A thin plastic cover arches over the drum of an underwater robot. Something has to support it there and add lift high up, which keeps the robot upright. Four equal pieces stand side by side along the drum.

- The drum's outside radius is 135, and the cover's inner radius is 171, about the same axis.
- The cover follows this curve from 17° to 135°, measured from aft over the top.
- Along the drum, each piece has up to 42 mm.
- Each must lift at least 3 N under water.
- A 6 mm cable crosses two of them at the very top, parallel to the drum's axis, with its centre 8 above the drum. It is laid in loosely before the cover goes on.
- The pieces are fixed to the cover.
- 2 bar of water pressure; eight pieces a year.

Lift per volume decides the material: rigid closed-cell PVC foam of 100 kg/m³, which keeps water out.

The piece fills the gap exactly, from radius 135 to 171, so the cover rests on the drum through it. It runs from 20° to 124°, inside the cover's curve. Routed from board, 40 thick, it needs only one outline, and it is glued to the cover.

At the crown a round-ended notch, 26 wide and 18 high, straddles the cable. Half of the 36 mm of foam remains above it.

The sector's area is about 10,000 mm², less 400 for the notch. Times 40 that is 0.38 litres, which lifts 0.38 x 0.9 x 9.81 = 3.4 N, above the 3 N asked.

The model, in CadQuery:

```python
"""Buoyancy rib."""

import math

import cadquery as cq

DRUM_Z = 200
SADDLE_R = 135
TUBE_D = 2 * SADDLE_R
COVER_R = 174
COVER_T = 3
FOAM_T = 40
FOAM_FROM = 20
FOAM_TO = 124
FOAM_NOTCH = 18


def sector(r0, r1, start, end):
    """Part of a ring about the drum's axis, which lies DRUM_Z above the origin; x runs aft and y up."""

    def point(r, angle):
        a = math.radians(angle)
        return (r * math.cos(a), DRUM_Z + r * math.sin(a))

    middle = (start + end) / 2
    return (
        cq.Workplane("XY")
        .moveTo(*point(r0, start))
        .lineTo(*point(r1, start))
        .threePointArc(point(r1, middle), point(r1, end))
        .lineTo(*point(r0, end))
        .threePointArc(point(r0, middle), point(r0, start))
        .close()
    )


def make_buoyancy_rib():
    """Closed-cell PVC foam of 100 kg/m3; it carries the cover on the drum."""
    ring = sector(TUBE_D / 2, COVER_R - COVER_T, FOAM_FROM, FOAM_TO)
    notch = (
        cq.Workplane("XY")
        .center(0, DRUM_Z + TUBE_D / 2)
        .slot2D(2 * FOAM_NOTCH, FOAM_NOTCH + 8, 90)
        .extrude(FOAM_T)
    )
    return ring.extrude(FOAM_T).cut(notch)


result = make_buoyancy_rib()
```
